Origin on the fold pivot at ground level; x along the arm, z up, mm.

- Carries one motor of a folding quadcopter, front right and rear left.
- Pivot: post 4.0 across. The body's fork leaves z 16.5 to 20.4 within 5.6 of the pivot, and toward the body it runs on 11.2 wide. The arm folds under it toward −y, by 114° in front and 124° behind. A stop on the +y side spans radius 4.4 to 5.5, from 42° off the arm, above z 18.6.
- Motor: can 7 x 16, axis at x 22, top at z 26, shaft up with a 2.5 nose. Rotor hub starts at z 28.
- Cover below: joint at z 17.6. Its tongue, up to 4.2 wide, flexes upward between x 4.75 and 16. Its barb, 2.4 wide and 0.28 proud of radius 4.55, faces outward with its ledge at z 15.35.
- Two 0.6 leads run from the motor to the pivot and leave on the −y side.
- Folded, the next motor's axis is 11.6 away; as the arms pass, 11.1.
- Loads at the motor: 0.25 N thrust, 5 N landing, both upward.
- 400,000 a year.

A landing bends the arm most at the fork's rim: 5 x (22 − 5.6) = 82 N mm, in a gap only 3.9 mm high. The arm is moulded ABS, a roof-shaped beam 7.5 mm wide with its ridge at z 21.9, cut flat near the pivot to enter the fork. Two keels reach down past the joint to z 16.6, so the root uses 3.7 mm of the gap.

The hollow under the roof takes the leads and leaves the cover's tongue room to flex. A groove round the hub lets the leads out on the −y side.

The motor goes in from below. Four fine ribs squeeze the can by 0.03 mm each to centre it, and four lugs above it take the thrust.

A loop on the outer side catches the barb. Its legs are free for 4.1 mm, so they bend gently, and it reaches 5.45 mm from the motor's axis, which two facing pods can just afford as they pass 11.1 apart. A slide forms its eye.

The model, in CadQuery:

```python
"""Arm A. Front right and rear left: the leads leave on the -y side."""

import math
import cadquery as cq

WALL = 1.0
THIN_WALL = 0.9
DRAFT = 1.0
FINE_DRAFT = 0.6
SHUT_OFF = 3  # the lean of an opening's edge, where the mould's halves shut on each other
PLAY = 0.1  # a side, in running fits
TOUCH = 0.02  # at stops
LEAD_IN = 0.25  # a side, at the mouth of the motor's bore
ARM_LENGTH = 22
SEAM = 18.6
EAR_R = 5.6
FORK_BOTTOM, FORK_TOP = 16.5, 20.4
POST_D = 4
HEEL_R = 4.4
BEAM_WIDTH = 7.5
BEAM_BOTTOM, BEAM_TOP = FORK_BOTTOM + PLAY, FORK_TOP - PLAY
POD_SEAM = BEAM_BOTTOM + WALL
BEAM_EAVE, BEAM_RIDGE, RIDGE_FLAT = 18.7, 21.9, 0.4
BEAM_START, BEAM_FLAT_END = 2, 8.8
BUMP_AT, BUMP_LENGTH, BUMP_PROUD = 13.5, 2.2, 0.3  # on both flanks
HUB_R = 3.15
KEEL_HALF, KEEL_END = 2.6, 9.5  # two keels reach through the cover and give the root its full depth
TONGUE_TIP = 4.75
TONGUE_ROOT = 16
TONGUE_WIDTHS = (2, 4.2)
LEAD_GATE = ((4.9, -1.2), (3.3, -3.2), (3.3, -5), (0, -5), (0, -2), (3, -0.3), (4.3, 0.1), (4.9, 0.1))  # in plan
POD_D, BAND_D, BAND_TOP = 9.1, 9.6, 19.4
POD_TOP = 26.5
LUG_WIDTH, LUG_TOP, LUG_INNER_R, LUG_OUTER_R = 4, 27.3, 1.6, 4.2
WINDOW_WIDTH, WINDOW_INNER, WINDOW_R = 1.7, 3.35, 0.5  # at the sill, from which their edges lean apart
UPPER_WINDOW = 23.1
CRUSH_RIB_D, CRUSH = 0.6, 0.03  # four fine ribs centre the can, which lies trapped between lugs and cover; the pod keeps under 10 MPa
DUCT_REACH = 5.9
CATCH_WIDTH, CATCH_INNER, CATCH_BAR = 5.1, POD_D / 2, THIN_WALL
CATCH_REACH = CATCH_INNER + THIN_WALL
CATCH_BOTTOM, CATCH_TOP = 14.4, 20.5  # the loop is rooted above the band, so that 4.1 of its legs bend
NOTCH_ANGLE = 39  # to each side: the band is open behind the loop, and a tab of the cover fills it
BARB_WIDTH = 2.4
MOTOR_D, MOTOR_LENGTH, MOTOR_FACE = 7, 16, 26


def tan(degrees):
    return math.tan(math.radians(degrees))


def polar(radius, degrees):
    return (radius * math.cos(math.radians(degrees)), radius * math.sin(math.radians(degrees)))


def mirrored(points):
    return [*points, *[(-x, y) for x, y in reversed(points)]]


def prism(points, start, end):
    """A straight prism on a plan, from the level start up to the level end."""
    return cq.Workplane("XY", origin=(0, 0, start)).polyline(points).close().extrude(end - start)


def drafted(x0, x1, width, start, end, draft=DRAFT):
    """A block astride the x axis, from the level start to the level end, toward which it narrows."""
    inset = abs(end - start) * tan(draft)
    return (
        cq.Workplane("XY", origin=((x0 + x1) / 2, 0, start))
        .rect(x1 - x0, width)
        .workplane(offset=end - start)
        .rect(x1 - x0 - 2 * inset, width - 2 * inset)
        .loft()
    )


def pillar(diameter, start, end, draft=FINE_DRAFT):
    """A round boss or core pin on the z axis, of that diameter at start, narrowing toward end."""
    return (
        cq.Workplane("XZ")
        .polyline([(0, start), (diameter / 2, start), (diameter / 2 - abs(end - start) * tan(draft), end), (0, end)])
        .close()
        .revolve(360, (0, 0), (0, 1))
    )


def heel(grow):
    """The arm's notch for the heel, whose face is square to the ear's wall, so that a push on the open arm runs along the wall."""
    flank = BEAM_WIDTH / 2 + TOUCH
    angle = math.degrees(math.asin(flank / EAR_R))
    bottom, top = SEAM - grow, FORK_TOP + grow
    return (
        prism([(0, 0), polar(EAR_R + grow - 0.1, angle), polar(EAR_R + grow - 0.1, angle + 25)], bottom, top)
        .cut(pillar(2 * (HEEL_R - grow), bottom, top, 0))
        .rotate((0, 0, 0), (0, 0, 1), -math.degrees(TOUCH / EAR_R))
    )


def pod_windows(sill, open_end):
    """Four slots that show the motor; they run out at the end of the pod."""
    slot = (
        drafted(WINDOW_INNER, DUCT_REACH + 1, WINDOW_WIDTH, sill, open_end, -SHUT_OFF)
        .faces("<Z")
        .edges("|X")
        .fillet(WINDOW_R)
    )
    windows = slot
    for angle in (90, 180, 270):
        windows = windows.union(slot.rotate((0, 0, 0), (0, 0, 1), angle))
    return windows.translate((ARM_LENGTH, 0, 0))


def beam(inset, start, end):
    """The roof-shaped beam with the flat beside the ear; with an inset, the channel for the leads."""
    half, eave, ridge = BEAM_WIDTH / 2 - inset, BEAM_EAVE - 0.55 * inset, BEAM_RIDGE - 1.3 * inset
    step = BEAM_FLAT_END + inset
    flat = (
        cq.Workplane("XZ")
        .polyline([(0, BEAM_TOP - inset), (step, BEAM_TOP - inset), (step + 0.8, BEAM_RIDGE + 1), (0, BEAM_RIDGE + 1)])
        .close()
        .extrude(BEAM_WIDTH, both=True)
    )
    return (
        cq.Workplane("YZ", origin=(start, 0, 0))
        .polyline(mirrored(((half, POD_SEAM - inset), (half - 0.02, eave), (RIDGE_FLAT / 2, ridge))))
        .close()
        .extrude(end - start)
        .cut(flat)
    )


def motor_bore():
    """A drafted bore, in which four straight ribs grip the can for half its length."""
    radius, seat = MOTOR_D / 2, MOTOR_FACE - MOTOR_LENGTH / 2
    bore = (
        cq.Workplane("XZ")
        .polyline([
            (0, POD_SEAM),
            (radius + PLAY + LEAD_IN, POD_SEAM),
            (radius + PLAY, POD_SEAM + 0.4),
            (radius + TOUCH, MOTOR_FACE),
            (0, MOTOR_FACE),
        ])
        .close()
        .revolve(360, (0, 0), (0, 1))
    )
    for angle in (45, 135, 225, 315):
        x, y = polar(radius - CRUSH + CRUSH_RIB_D / 2, angle)
        bore = bore.cut(pillar(CRUSH_RIB_D, MOTOR_FACE, seat, 0).translate((x, y, 0)))
        bore = bore.cut(pillar(CRUSH_RIB_D, seat, POD_SEAM, 35).translate((x, y, 0)))
    return bore.translate((ARM_LENGTH, 0, 0))


def catch_loop():
    """The loop that takes the cover's barb. Its legs are free for 4.1 down to the bar: the barb strains them by under 2 % as it passes, and not at all when it is home."""
    root = POD_D / 2 - 0.2
    width = drafted(0, CATCH_REACH + 1, CATCH_WIDTH, BAND_TOP, CATCH_BOTTOM, FINE_DRAFT).union(
        drafted(0, CATCH_REACH + 1, CATCH_WIDTH, BAND_TOP, CATCH_TOP, FINE_DRAFT)
    )
    return (
        cq.Workplane("XZ")
        .polyline([
            (CATCH_INNER, CATCH_BOTTOM + 0.15),
            (CATCH_INNER + 0.1, CATCH_BOTTOM),
            (CATCH_REACH, CATCH_BOTTOM),
            (CATCH_REACH, BAND_TOP),
            (CATCH_REACH - 0.2, BAND_TOP + 0.5),
            (root, CATCH_TOP),
            (root, BAND_TOP),
            (CATCH_INNER, BAND_TOP),
        ])
        .close()
        .revolve(360, (0, 0), (0, 1))
        .intersect(width)
        .translate((ARM_LENGTH, 0, 0))
        .cut(catch_eye())
    )


def catch_eye():
    return drafted(ARM_LENGTH, ARM_LENGTH + CATCH_REACH + 1, BARB_WIDTH + 0.4, CATCH_TOP + 0.5, CATCH_BOTTOM + CATCH_BAR)


def catch_notch():
    plan = [(0, 0), polar(BAND_D, -NOTCH_ANGLE), polar(BAND_D, NOTCH_ANGLE)]
    return prism(plan, POD_SEAM, BAND_TOP).translate((ARM_LENGTH, 0, 0))


def lead_gate():
    """The groove by which the leads go round the hub and leave the arm."""
    return prism(LEAD_GATE[::-1], BEAM_BOTTOM, BEAM_TOP - WALL)


def tongue_plan(grow=0, end=TONGUE_ROOT):
    """The detent's tongue, which widens toward its root and runs on straight to end."""
    tip, root = (width / 2 + grow for width in TONGUE_WIDTHS)
    side = ((TONGUE_TIP - 2 * grow, tip), (TONGUE_ROOT, root), (end + 1, root))
    return [*[(x, -y) for x, y in side], *side[::-1]]


def lugs():
    """Four lugs reach over the can."""
    plane = cq.Workplane("XY", origin=(ARM_LENGTH, 0, MOTOR_FACE))
    height = LUG_TOP - MOTOR_FACE
    gaps = plane.rarray(LUG_WIDTH + 4, LUG_WIDTH + 4, 2, 2).rect(4, 4).extrude(height)
    return plane.circle(LUG_OUTER_R).circle(LUG_INNER_R).extrude(height).cut(gaps)


arm = beam(0, BEAM_START, ARM_LENGTH)

# the beam is square within the ear
square = (
    cq.Workplane("XY", origin=(0, 0, POD_SEAM))
    .circle(EAR_R - PLAY / 2)
    .extrude(BEAM_TOP - POD_SEAM)
    .intersect(
        cq.Workplane("XY", origin=(EAR_R / 2, 0, POD_SEAM))
        .rect(EAR_R, BEAM_WIDTH - PLAY)
        .extrude(BEAM_TOP - POD_SEAM)
    )
)
arm = arm.union(square).cut(heel(2 * PLAY))

bump_plan = cq.Sketch().rect(BUMP_LENGTH, 4 * BUMP_PROUD).vertices().fillet(0.5)
for side in (1, -1):
    arm = arm.union(
        cq.Workplane("XY", origin=(BUMP_AT, side * (BEAM_WIDTH / 2 - BUMP_PROUD), POD_SEAM))
        .placeSketch(bump_plan)
        .extrude(BEAM_EAVE - PLAY - POD_SEAM, taper=5)
    )

# hub and keels
keels = (
    cq.Workplane("XY", origin=(KEEL_END / 2, 0, BEAM_BOTTOM))
    .rect(KEEL_END, 2 * KEEL_HALF)
    .extrude(POD_SEAM - BEAM_BOTTOM)
)
arm = arm.union(keels.union(pillar(2 * HUB_R, BEAM_BOTTOM, POD_SEAM, 0)))

arm = arm.union(pillar(POD_D, POD_SEAM, POD_TOP).translate((ARM_LENGTH, 0, 0)))
arm = arm.union(pillar(BAND_D, POD_SEAM, BAND_TOP, DRAFT).translate((ARM_LENGTH, 0, 0)))

channel = beam(WALL, 0, ARM_LENGTH - 2).intersect(prism(tongue_plan(2 * PLAY, ARM_LENGTH), BEAM_BOTTOM, BEAM_RIDGE))
arm = arm.cut(channel).cut(lead_gate())

arm = (
    arm.union(pillar(2 * HUB_R, BEAM_BOTTOM, POD_SEAM, 0))
    .union(pillar(2 * HUB_R, POD_SEAM, BEAM_TOP))
    .cut(pillar(POST_D + 2 * PLAY, BEAM_BOTTOM, BEAM_TOP, DRAFT))
    .cut(motor_bore())
    .cut(pillar(MOTOR_D, MOTOR_FACE, POD_TOP, 0).translate((ARM_LENGTH, 0, 0)))
    .union(lugs())
    .cut(catch_notch())
    .cut(pod_windows(UPPER_WINDOW, LUG_TOP + 1))
    .union(catch_loop())
)

result = arm
```
